Between the two cheeks of a robot's shoulder lies a service opening, through which a fitter reaches the wiring and an earth screw. Design its lid.

Datum: the base's upright axis and the milled seat round the opening; x points to the rear.

- The opening is 68 mm across, centred on the axis. A pocket for the earth screw extends it forward to x = -47.5.
- M3 threads in the seat at x = -36.5 and 30.5, y = ±32.5.
- The seat is sunk into the casting, which stands 2 to 5 mm above it all round and leaves a gap of 0.3 mm beside the lid. A pocket in the seat, 5 mm across and 0.8 mm deep at x = -3, y = 36.7, makes room for the stub of the lid's gate.
- Earth terminals between x = -46 and -29 stand up to 1.8 mm above the seat.
- The upper arm swings down over the lid's front edge, so nothing may stand more than 5.5 mm above the seat at x = -50, or 4 mm at x = -53.
- Spilled drops and dust should stay out of the opening; no sealing against jets.
- The lid is seen from above and matches the cream covers. Yearly need: 300.

Two heights fix this lid: terminals 1.8 mm above the seat, and a moving arm 5.5 mm above it near the front. An overall height of 5 mm with a 2.4 mm roof leaves 2.6 mm inside, so both are cleared.

The outline is a six-sided shape, 98 mm long and 78 mm wide. It widens to a blunt point in front, over the earth pocket, and takes in the four screws. Its upper edge is chamfered by 2.5 mm, which gives the arm more room where it comes closest.

Injection moulded ABS suits 300 a year and gives the colour without paint. The sides lean in by 0.3 mm to leave the mould. Round each screw a post carries the load down to the seat, with 2 mm of plastic under the head. The head is sunk in a well, so it stays below the top face and away from the arm.

Sealing compound keeps spilled drops out. A dry lid lets them in: its rim lies flat on a sunk seat, where water can stand 2 mm deep and creep under it, and the gate's pocket opens a way 0.8 mm high below the rim. The screws' wells catch drops too, which can creep under the heads and down the holes. Before the lid is screwed down, a 2 mm bead of non-setting sealing compound that does not attack ABS goes on the seat under the whole rim, and fills that pocket. What squeezes up beside the lid is wiped off. Each screw gets a ring of it under its head. It is renewed each time the lid comes off.

CAD program (build123d, mm):

```python
"""Floor cover. The base's upright axis is the z axis, and the seat lies at z = 73."""

from build123d import *

COVER_WALL = 2.4
UP = Vector(0, 0, 1)
RIGHT = Vector(0, 1, 0)
BACK = Vector(1, 0, 0)


def plane(point, way):
    """The plane at a point that looks along a way."""
    return Plane(Vector(point), x_dir=RIGHT if abs(way.X) == 1 else BACK - way * way.X, z_dir=way)


def at_z(z, spots):
    return [Vector(x, y, z) for x, y in spots]


def corners(a, b, centre=(0, 0)):
    return [(centre[0] + i * a, centre[1] + j * b) for i, j in ((1, 1), (-1, 1), (-1, -1), (1, -1))]


def shape(on, points, r=0):
    """A polygon on a plane, with round corners."""
    with BuildSketch(on) as outline:
        Polygon(*points, align=None)
        if r:
            fillet(outline.vertices(), r)
    return outline.sketch.face()


def tapered(first, second):
    return Solid.make_loft([first.outer_wire(), second.outer_wire()], ruled=True)


def turned(profile, on=Plane.XY, sweep=360):
    """A solid of revolution about a plane's normal, from (diameter, height) corners."""
    points = [on.from_local_coords((d / 2, 0, h)) for d, h in profile]
    return Solid.revolve(Face(Wire.make_polygon(points)), sweep, Axis(on.origin, on.z_dir))


CLEAR = {2: 2.4, 2.5: 2.9, 3: 3.4, 4: 4.5, 5: 5.5, 6: 6.6, 8: 9, 10: 11}
BUTTON = {2.5: (4.7, 1.4, 1.5), 3: (5.7, 1.65, 2), 4: (7.6, 2.2, 2.5)}  # head, height, key
COVER_HIGH = 30


def screw_wells(points, way, m, seat, high=COVER_HIGH):
    """The recesses and holes of a moulding's screws."""
    well = BUTTON[m][0] + 0.8
    return [turned([(0, -1), (CLEAR[m], -1), (CLEAR[m], seat), (well, seat), (well + 0.04 * high, seat + high), (0, seat + high)], plane(p, way)) for p in points]


def well_walls(points, way, m, high=COVER_HIGH):
    boss = BUTTON[m][0] + 3.6
    return [turned([(0, -2), (boss, -2), (boss + 0.04 * high, high), (0, high)], plane(p, way)) for p in points]


FLOOR_Z, FLOOR_HIGH, FLOOR_SCREWS = 73, 5, corners(33.5, 32.5, (-3, 0))


def floor_outline(z, inset):
    return shape(Plane.XY.offset(z), [(-53 + inset, 0), (-41 + inset, inset - 39), (35 - inset, inset - 39), (46 - inset, 0), (35 - inset, 39 - inset), (-41 + inset, 39 - inset)], max(7 - inset, 2))


LID_SEAT = 2  # screw heads above the rim of a flat lid


def floor_cover_outside():
    return Solid.make_loft([floor_outline(FLOOR_Z + z, inset).outer_wire() for z, inset in ((0, 0), (FLOOR_HIGH - 2.5, 0.3), (FLOOR_HIGH, 2.8))], ruled=True).cut(
        *screw_wells(at_z(FLOOR_Z, FLOOR_SCREWS), UP, 3, LID_SEAT, 10))


def floor_cover_inside():
    return tapered(floor_outline(FLOOR_Z - 1, COVER_WALL), floor_outline(FLOOR_Z + FLOOR_HIGH - COVER_WALL, COVER_WALL + 0.3)).cut(*well_walls(at_z(FLOOR_Z, FLOOR_SCREWS), UP, 3, 10))


# The flat rim and the screws' heads are bedded in sealing compound
with BuildPart() as lid:
    add(floor_cover_outside())
    add(floor_cover_inside(), mode=Mode.SUBTRACT)

result = lid.part
```
